The power socket of a servo motor needs a hollow base on top of the motor. It hides the leads and keeps water out to IP67. Origin: the motor's flat top, midway between four M3 threads on a 27 square. The flat is 50 wide.

The socket sits on top, on its own gasket, 0.8 thick when squeezed: flange 35 square, holes on the same 27 square, barrel 25.4 across and 8 deep, solder cups to 13 below the flange. Four 2.3 leads leave the cups and bend no tighter than 6.9 radius.

These must all lie inside the seal: two M4 screw holes 12 and 20 forward of the origin, a lead opening 14 wide and 12 long centred 16.5 rearward, and an earth screw 12.5 to the side and 1 rearward that stands 5 high. The gasket under the base is 1 thick, to be squeezed to 0.8. The base must also be earthed to the bare metal below. Volume: 10,000 a year.

What lies underneath sets the plan. From the foremost screw hole to the rear edge of the lead opening is about 45, so the base is 54 long with 3 walls. It is 40.4 wide, inside the 50 flat. Above a straight skirt of 11.3, both ends slope in to a top 41 long, enough for the 35 flange.

At 22.2 high the solder cups end about 11 above the motor, which leaves room to turn the leads and clear the earth screw.

It is an A380 die casting, open below so that one core forms the inside. A 26 hole in the 3 thick roof takes the socket's barrel.

Four columns join the side walls and carry 3.4 holes right through, so the same long screws hold socket and block. The holes open inside the seal, so each screw needs a sealing washer under its head. Under each column a bare 6 mm pad, 0.8 high, sets the gasket's squeeze and earths the block.

The part in CadQuery (millimetres):

```python
"""Connector block, z up from its sealing face, which lies 0.8 above the motor's flat top; y points rearward."""

from math import radians, tan
import cadquery as cq

CLEARANCE = {3: 3.4, 4: 4.5, 6: 6.6}
CAST_STOCK = 0.6
OUTER_DRAFT = 1.5
GASKET_SEATED = 0.8
PAD_STOCK = GASKET_SEATED + CAST_STOCK
BLOCK_WIDTH = 40.4
BLOCK_BASE = 54
BLOCK_TOP_LENGTH = 41
BLOCK_CORNER = 5
BLOCK_SKIRT, BLOCK_HEIGHT, BLOCK_EDGE, BLOCK_DRAFT = 11.3, 22.2, 1, 1
BLOCK_WALL, BLOCK_BOSS, BLOCK_PAD = 3, 7, 6
POWER_SHELL = (28.6, 35, 27, 25.4, 2.4)  # size 18, 1 1/8-18 UNEF
SHELL_PLAY = 0.6
SHELL_THREAD = 3


def slope(degrees):
    return tan(radians(degrees))


def shell_holes(shell):
    return [(x * shell[2] / 2, y * shell[2] / 2) for x, y in ((1, 1), (-1, 1), (-1, -1), (1, -1))]


BLOCK_BORE = POWER_SHELL[3] + SHELL_PLAY


def block_sections(inset, draft, top):
    """Base, shoulder and top of the block, or of the room inside it."""
    run = (BLOCK_BASE - BLOCK_TOP_LENGTH) / (BLOCK_HEIGHT - BLOCK_SKIRT)
    rows = []
    for z in (-PAD_STOCK, BLOCK_SKIRT - inset / 4, top):
        lean = 2 * (inset + z * slope(draft))
        length = BLOCK_BASE - lean - run * max(z - BLOCK_SKIRT + inset / 4, 0) * 0.94
        row = (
            cq.Sketch()
            .rect(BLOCK_WIDTH - lean, length)
            .vertices()
            .fillet(BLOCK_CORNER - inset - z * slope(draft))
        )
        rows.append(row.moved(cq.Location((0, 0, z))))
    return rows


def connector_block_casting():
    roof = BLOCK_HEIGHT - BLOCK_WALL
    block = (
        cq.Workplane("XY")
        .placeSketch(*block_sections(0, BLOCK_DRAFT, BLOCK_HEIGHT))
        .loft(ruled=True)
        .faces(">Z")
        .edges()
        .fillet(BLOCK_EDGE)
    )

    room = (
        cq.Workplane("XY")
        .placeSketch(*block_sections(BLOCK_WALL, OUTER_DRAFT + 1, roof))
        .loft(ruled=True)
    )
    width = BLOCK_BOSS + 1
    narrowing = 2 * (roof + PAD_STOCK) * slope(OUTER_DRAFT + 1)
    boss = (
        cq.Workplane("XY", origin=(0, 0, -PAD_STOCK))
        .slot2D(BLOCK_BOSS + width - narrowing, width - narrowing)
        .workplane(offset=roof + PAD_STOCK)
        .slot2D(BLOCK_BOSS + width, width)
        .loft(ruled=True)
    )
    for x, y in shell_holes(POWER_SHELL):
        room = room.cut(boss.translate((x * (1 + BLOCK_BOSS / POWER_SHELL[2]), y, 0)))

    bore = cq.Solid.makeCone(BLOCK_BORE / 2 + 0.3, BLOCK_BORE / 2, BLOCK_WALL, pnt=cq.Vector(0, 0, roof))
    return block.cut(room).cut(cq.Workplane(obj=bore))


below = cq.Workplane("XY").rect(2 * BLOCK_WIDTH, 2 * BLOCK_BASE).extrude(-2 * PAD_STOCK)
# The bare pads stand on the bare land, and earth the block
pads = cq.Workplane("XY").pushPoints(shell_holes(POWER_SHELL)).circle(BLOCK_PAD / 2).extrude(-GASKET_SEATED)
holes = (
    cq.Workplane("XY")
    .pushPoints(shell_holes(POWER_SHELL))
    .circle(CLEARANCE[SHELL_THREAD] / 2)
    .extrude(2 * BLOCK_HEIGHT, both=True)
)

result = connector_block_casting().cut(below).union(pads).cut(holes)
```
